- Role: two of these close an opening in a steel partition round four live low-voltage bars.
- Datum: the opening's centre. It is 285 mm wide and 280 high.
- Bars: 10 mm thick and 80 high, on edge, centred at ±37.5 and ±112.5 mm across and at mid-height. The part must go on and come off with them connected at both ends.
- Fixing points: M6 threads at ±150 mm across, 100 mm above and below the centre.
- Current: 840 A at 433 V. Nothing that closes a magnetic path round a single bar is allowed.
- Short circuit, 28 kA peak: 0.173 x 28²/0.075 = 1.8 kN/m between bars. They run side by side over at most 0.63 m, which makes about 1.1 kN sideways.
- Surroundings: transformer bay, air at about 60 °C, bars hotter.
- 120 a year.

Since the bars stay connected, the closure is split at their mid-height and slips over them from above and below. One shape, turned over, serves both halves.

It is a 10 mm plate of GPO-3, a glass-polyester laminate that insulates, resists tracking and stands the heat. Steel between the bars would heat up in their alternating field. Cutting from sheet suits 120 a year, where a mould would not pay.

The plate is 329 x 155 mm. It laps the opening by 22 mm at each side and 15 mm at the outer edge. Four open slots, 43 mm deep, each take half a bar's height. At 11 mm wide they leave 0.5 mm a side, enough to slip on yet close enough to steady the bars.

In height, slots 40 mm deep would leave nothing: the two halves would make 80 mm for an 80 mm bar. A bar can sit 0.75 mm high or low on its M12 bolts in 13.5 mm holes, but the comb's own holes give only 0.3 mm, so its screws might not go in. At 43 mm deep the slots leave 3 mm above and below each bar, with room for the corners that a 6 mm cutter leaves.

In a short circuit the narrowest tooth, 46.5 mm wide, may take 1.1 kN at 23 mm: 25 N m over 3.6 cm³, or about 7 MPa.

Two 6.6 mm holes take the M6 screws.

The part in CadQuery (millimetres):

```python
"""Bar comb."""

import cadquery as cq

CLEAR = {4: 4.5, 5: 5.5, 6: 6.6, 8: 9, 10: 11, 12: 13.5, 16: 17.5}  # ISO 273 clearance holes
BAR_W = 80
BAR_T = 10
ENTRY_Z = 1600
ENTRY_YS = (-530, -455, -380, -305)
THROAT_Y, THROAT, THROAT_T, COMB_T = sum(ENTRY_YS) / 4, (285, 280), 15, 10
THROAT_SCREWS = [(THROAT_Y + a * (THROAT[0] + THROAT_T) / 2, ENTRY_Z + b * 100) for a in (-1, 1) for b in (-1, 1)]


def make_bar_comb():
    """Two of these close the partition round the entry bars."""
    width, height = THROAT[0] + 2 * 22, THROAT[1] / 2 + 15
    return (
        cq.Workplane("YZ", origin=(-COMB_T, 0, 0))
        .moveTo(0, height / 2)
        .rect(width, height)
        .extrude(COMB_T)
        .pushPoints([(y - THROAT_Y, 0) for y in ENTRY_YS])
        .rect(BAR_T + 1, BAR_W + 2 * 3)  # 3 of play above and below each bar
        .cutBlind(COMB_T)
        .pushPoints([(y - THROAT_Y, z - ENTRY_Z) for y, z in THROAT_SCREWS[1::2]])
        .circle(CLEAR[6] / 2)
        .cutBlind(COMB_T)
    )


result = make_bar_comb()
```
